Two leaves of a folding ramp meet at a hinge that stops short of the landing end. This piece continues the border beside the fold, on either leaf: 4,000 a year, ideally of one shape.

Datum: x toward this end from mid-leaf, y from the fold, z from the leaf's underside.

- An aluminium channel ends at x = 575. Inside it, from x = 506, there is room between y = 3.3 and 20, z = 1.3 and 17.1. Its lower flange has 4.1 mm holes at x = 530 and 549, y = 12.
- The channel's hinge groove, 4.6 mm across at y = 8, z = 20.7, must be shut.
- A metal ledge supports the piece from x = 677 to 712, on a plane through x = 673, z = 0 that falls at 20.3°.
- The border's top is at z = 24.3 up to x = 583, then falls at 11.5° to x = 675.
- Rubber beside it rests on the landing at x = 712, z = -19, its sole falling on at 1:6. No hard part may touch down.
- A foot or castor presses with 400 N. Removable with a screwdriver.

Supported by the channel and the ledge, the piece is a short bridge: 400 N in the middle of the 102 mm between them gives about 10 N m. PA6-GF30 is stiff enough for that, and injection moulding forms border, plug and screw bosses in one shot.

The plug reaches back to x = 520 and is 14.7 mm high, which clears the groove above it. Two bosses with 2.9 mm pilot holes take 3.5 mm tapping screws from below. They lie midway across the 16 mm width, so the same shape fits either side of the fold.

Walls are 2.5 mm. The border is hollow from below and the plug from above, with 1° of draft, so a plain two-part mould releases it. The end face shuts the groove. The hard tip stops at x = 716.3, 3.7 mm above the level of the rubber's sole.

The tip is short because it overhangs the ledge and is only about 3 mm thick there. If it ran on to x = 722, it would overhang by 10 mm: 400 N at its edge would give 4 N m and, even in a solid section 16 mm wide, about 167 MPa, where moist PA6-GF30 bears roughly 110 MPa. With an overhang of 4.3 mm, 1.7 N m gives about 72 MPa. The hollow ends at x = 700, so the tip is solid from there on, 4 mm thick at most.

The model, in CadQuery:

```python
"""Upper rim. The border beside the fold, borne by the channel and the wedge's ledge. It shuts the channel's groove: with a pair of rims unscrewed, the hinge strip and the lips slide out."""

from math import radians, tan
import cadquery as cq

LENGTH, WIDTH, GRADIENT = 1450, 695, 1 / 6
UPPER = -1
PLAY = 0.3
UPRIGHT = 60  # taller than any piece
DECK_T = 0.76
BOTTOM_T = 0.46
CORE_T = 20
WALL, EDGE_R = 1.3, 0.5  # of rail and channel
BOND, JAW_GLUE = 0.1, 0.15  # glue lines: under each skin, and between each skin and the jaws
BOTTOM_Z = WALL + JAW_GLUE
CORE_Z = BOTTOM_Z + BOTTOM_T + BOND
CORE_TOP = CORE_Z + CORE_T
DECK_Z = CORE_TOP + BOND
OUTER_EDGE = 4
TAPER = 11.5
CHANNEL_X = 575
BORDER = 20
BORDER_Z = DECK_Z + DECK_T + JAW_GLUE + WALL
CREASE_X, LIP_X, TIP_X = 583, 675, LENGTH / 2
TONGUE_X = 520
TOE_X = 712
LEDGE_X = 673
LIP_T = 2.5
TOE_Z = -19
SHELL, ROOT_R, DRAFT = 2.5, 0.8, 1
HARD_X, HOLLOW_X, CORNER_R = 722, 700, 1.5
END_X = 716  # top and underside slope toward HARD_X, but the tip ends here, so that it bears a foot on its edge
BLEND_R = 30
PLUG_Z, BOSS_D, BOSS_H, PILOT_D, PILOT_H = 16, 7.5, 14.5, 2.9, 12.5
HOLE_Y = 12
PLUG_SCREWS = (530, 549)


def taper(x, z):
    """Height on the taper of what lies at z along the flat deck."""
    return z - (x - CREASE_X) * tan(radians(TAPER))


def sole(x):
    """Height of the lip's sole from the toe on, where it lies flat on the ground or the landing at 1:6."""
    return TOE_Z + UPPER * (x - TOE_X) * GRADIENT


def level(z, to=TIP_X):
    return [(TONGUE_X, z), (to, z)]


def shifted(line, dx, dz):
    return [(x + dx, z + dz, *radius) for x, z, *radius in line]


def drafted(a, b, lean=DRAFT, lean_b=None):
    """An upright strip, from a to b at z = 0, that narrows as it rises (or widens, with a negative lean)."""
    ka, kb = (tan(radians(angle)) * UPRIGHT for angle in (lean, lean_b or lean))
    return [(a - ka, -UPRIGHT), (b + kb, -UPRIGHT), (b - kb, UPRIGHT), (a + ka, UPRIGHT)]


def outline(points):
    """A polygon; a corner's third number is its radius."""
    shape = cq.Sketch().polygon([p[:2] for p in points + points[:1]])
    for x, y, radius in (p for p in points if len(p) == 3):
        shape = shape.vertices(cq.selectors.NearestToPointSelector((x, y, 0))).fillet(radius).reset()
    return shape


def feature(under, over, along, across, radius=0, rounded=1):
    """A moulded block or pocket: between two lines in side view, within one outline along the leaf and another across it.

    The long edges of its top (or of its floor, with rounded = -1) get the radius.
    """
    block = (
        cq.Workplane("XZ")
        .placeSketch(outline(under + over[::-1]))
        .extrude(-WIDTH)
        .intersect(cq.Workplane("XZ").polyline(along).close().extrude(-WIDTH))
        .intersect(cq.Workplane("YZ").polyline(across).close().extrude(LENGTH))
    )
    if radius:
        block = (
            block.faces()
            .filter(lambda face: rounded * face.normalAt().z > 0.5)
            .edges("not |Y")
            .fillet(radius)
        )
    return block


def screw_cones(d, high, draft):
    """A drafted cone at each of the plug's screws."""
    cone = cq.Solid.makeCone(d / 2, d / 2 - high * tan(radians(draft)), high)
    return (
        cq.Workplane("XY", origin=(0, 0, WALL))
        .pushPoints([(x, HOLE_Y) for x in PLUG_SCREWS])
        .eachpoint(lambda loc: cone.moved(loc))
    )


face = CHANNEL_X + PLAY

# The top of the rim
top = [(TONGUE_X, BORDER_Z), (CREASE_X, BORDER_Z), (LIP_X, taper(LIP_X, BORDER_Z), BLEND_R), (HARD_X, sole(HARD_X) + LIP_T + SHELL)]

# The underside of the rim; it ends short of the tip and above the sole, so that rubber alone bears
underside = [
    (TONGUE_X, WALL),
    (CHANNEL_X + 2 * PLAY, WALL),
    (CHANNEL_X + 3 * PLAY, 0),
    (LEDGE_X, 0),  # a rim slides in over its ledge
    (HARD_X, sole(HARD_X) + LIP_T),
]

border = feature(underside, top, drafted(face, END_X), drafted(OUTER_EDGE, BORDER), radius=CORNER_R)
plug = feature(level(WALL), level(PLUG_Z), drafted(TONGUE_X, face + SHELL, DRAFT, -DRAFT), drafted(OUTER_EDGE, BORDER))

# Pocket that the core forms
hollow = feature(
    level(-UPRIGHT),
    shifted(top, 0, -SHELL),
    drafted(face + SHELL + EDGE_R, HOLLOW_X),
    drafted(OUTER_EDGE + SHELL, BORDER - SHELL),
    radius=ROOT_R,
)

# Pocket that the cavity forms
plug_hollow = feature(
    level(WALL + SHELL),
    level(UPRIGHT),
    drafted(TONGUE_X + SHELL, face, -DRAFT),
    drafted(OUTER_EDGE + SHELL, BORDER - SHELL, -DRAFT),
    radius=ROOT_R,
    rounded=-1,
)

result = (
    border.union(plug)
    .cut(hollow)
    .cut(plug_hollow)
    .union(screw_cones(BOSS_D, BOSS_H, DRAFT))
    .cut(screw_cones(PILOT_D, PILOT_H, DRAFT / 2))
)
```
